Small hands turn slotted toy bolts with a wooden screwdriver, and this is its handle. The blade is a beech dowel, 12 mm across and 80 mm long, glued into the handle's front end. The screwdriver must stand square between two facing bolt heads that are 126 mm apart, so that is the limit for handle and blade together. The handle should sit in the palm of a three-year-old, give the fingers a hold nearer the blade, and pass on about 1.5 N m when an adult helps. It has no sharp edges, lies loose on a worktop indoors and is dropped often. The maker needs 20,000 a year.

Handle, blade and glue joint share 126 mm. A handle 63 mm long with a 25 mm socket makes the screwdriver 63 + 80 - 25 = 118 mm long, which leaves 8 mm to bring it into place.

The rear end is a ball 34 mm across, which fills a child's palm. From there the handle narrows to a waist about 20 mm across for the fingers, and ends in a bead of 24 mm that keeps them off the blade. A 6 mm radius at the waist and 2.5 mm radii on the bead leave nothing sharp.

It is turned from beech, ball end first, with the grain along the axis. The 12.1 mm socket is drilled afterwards in a jig, and leaves a wall of about 3.8 mm at the waist. Its 942 mm² of glued surface carry 1.5 N m at 1500 / 6 / 942 = 0.27 MPa. Tumbling and paint finish it.

CAD program (FreeCAD, mm):

```python
"""Screwdriver handle."""

import math

import FreeCAD as App
import Part
from FreeCAD import Vector

GLUE = 0.1
GRIP_SOCKET = 25
GRIP_L, GRIP_R, GRIP_WAIST, WAIST_R = 63, 17, (9.5, 52), 6
BEAD_D, BEAD_L, BEAD_R = 24, 7, 2.5
BLADE_D = 12


def ball_point(angle):
    """A point of the ball end's outline, by its angle from the horizontal."""
    a = math.radians(angle)
    return Vector(GRIP_R * math.cos(a), 0, GRIP_R + GRIP_R * math.sin(a))


def grip_section():
    """Half of the screwdriver's handle: a ball end, a waist and a bead."""
    ball = Part.Arc(Vector(0, 0, 0), ball_point(-39), ball_point(12)).toShape()
    points = [
        ball_point(12),
        Vector(GRIP_WAIST[0], 0, GRIP_WAIST[1]),
        Vector(BEAD_D / 2, 0, GRIP_L - BEAD_L),
        Vector(BEAD_D / 2, 0, GRIP_L),
        Vector(0, 0, GRIP_L),
        Vector(0, 0, 0),
    ]
    lines = [Part.LineSegment(a, b).toShape() for a, b in zip(points, points[1:])]
    return Part.Face(Part.Wire([ball] + lines))


grip = grip_section().revolve(Vector(0, 0, 0), Vector(0, 0, 1), 360)
bead_edges = [
    e
    for e in grip.Edges
    if not e.Degenerated
    and isinstance(e.Curve, Part.Circle)
    and e.CenterOfMass.z > GRIP_WAIST[1] + 1
]
grip = grip.makeFillet(BEAD_R, bead_edges)
waist = Vector(0, 0, GRIP_WAIST[1])
waist_edge = min(
    (e for e in grip.Edges if not e.Degenerated),
    key=lambda e: e.CenterOfMass.distanceToPoint(waist),
)
grip = grip.makeFillet(WAIST_R, [waist_edge])
grip = grip.cut(
    Part.makeCylinder((BLADE_D + GLUE) / 2, GRIP_SOCKET, Vector(0, 0, GRIP_L - GRIP_SOCKET))
)

result = grip
Part.show(result)
```
